- An equipment shelf of 2 mm sheet has its long sides turned down, but its ends are bare, flexible edges. This part stiffens the end beside the sockets and stops things sliding off.
- Datum: the middle of that end's edge.
- The shelf is 422 mm wide over its turned-down sides; the bends have a 4 mm outer radius.
- The sheet has two 5.5 mm holes, 160 mm to either side of the middle and 15 mm in from the edge. The shelf's upper side is to stay clear of nuts and screw heads.
- Two round sockets, 20 mm across, stand on the shelf 53 mm in from the edge.
- Load: a hand leaning on the middle with 100 N.
- Outdoors, on a rover. One a year.

A plain flat bar on top of the sheet does both jobs. I use 30 × 10 mm in 6063-T6, a stock size, sawn to length.

With 100 N in the middle of a 422 mm span the bar alone bends by 0.9 mm and sees 21 MPa, so the thin sheet needn't help. Ten millimetres is also enough of a lip to stop a tool or a box.

The length is 414 mm. That ends 4 mm short of each side, where the sheet begins to curve, so the bar lies flat all along. Its 30 mm width puts the holes on its centreline and leaves 13 mm to the sockets.

The screws come from below, so the threads go into the bar: two M5, tapped right through. No nuts stand on the shelf.

The part in FreeCAD (millimetres):

```python
"""Shelf bar. Its origin is the middle of its underside, 15 mm in from the shelf's edge; y runs along that edge, z is up."""

import FreeCAD as App
import Part
from FreeCAD import Vector

POST_Y = 230
TUBE_D = 38
SHELF_BAR = (30, 10)
SHELF_BAR_SCREW = 160
BOTH = (-1, 1)

TUBE_R = TUBE_D / 2

width, height = SHELF_BAR
length = 2 * (POST_Y - TUBE_R - 4)

bar = Part.makeBox(width, length, height, Vector(-width / 2, -length / 2, 0))
for side in BOTH:
    bar = bar.cut(Part.makeCylinder(5 / 2, height, Vector(0, side * SHELF_BAR_SCREW, 0)))

result = bar
Part.show(result)
```
